A 13.5 kg petrol engine stands on a mower deck of 3 mm sheet, with its shaft pointing down through it. The sheet alone is too soft under the engine's feet, so it needs a local reinforcement on top. Datum: the shaft's axis.

- Engine base: flat, 228 mm across.
- Three M8 threads, 22 mm deep, equally spaced on a 203 mm circle, screwed from below.
- Shaft: 28 mm across where it passes the deck.
- An alternator's foot on the same deck comes as near as 139 mm.
- Torque 14 N m, constant vibration, jolts on rough ground.
- The deck is mild steel and is coated after assembly.
- 500 a year.

Vibration works on the sheet between the bolts, so stiffness matters more than strength. A 4 mm disc of S235 welded on the 3 mm deck raises it from 3³ = 27 to 3³ + 4³ = 91, over three times, even if the two layers slide on each other between the welds.

The disc is 250 mm across. That carries the whole engine base, leaves an 11 mm rim outside it for the weld, and keeps 14 mm from the alternator.

The three bolt holes are 9 mm, with 19 mm of plate outside them. Deck and disc together are 7 mm thick, so an M8 x 25 bolt reaches 18 mm into the 22 mm threads.

A 64 mm hole leaves 18 mm all round the shaft. The laser cuts everything in one pass and nothing is bent.

The part in build123d (millimetres):

```python
"""Engine seat."""

import math
from build123d import *

PLATE = 4
CLEAR = {3: 3.4, 4: 4.5, 6: 6.6, 8: 9, 10: 11, 12: 13}  # clearance holes
SEAT_D = 250
ENGINE_BOLT_R = 101.5
BELT_ANGLE = 254


def polar(origin, length, degrees):
    return (origin[0] + length * math.cos(math.radians(degrees)), origin[1] + length * math.sin(math.radians(degrees)))


ENGINE_BOLTS = [polar((0, 0), ENGINE_BOLT_R, BELT_ANGLE + a) for a in (60, 180, 300)]


def engine_holes():
    with BuildSketch(mode=Mode.PRIVATE) as holes:
        Circle(32)
        with Locations(*ENGINE_BOLTS):
            Circle(CLEAR[8] / 2)
    return holes.sketch


with BuildPart() as seat:
    with BuildSketch():
        Circle(SEAT_D / 2)
        add(engine_holes(), mode=Mode.SUBTRACT)
    extrude(amount=PLATE)

result = seat.part
```
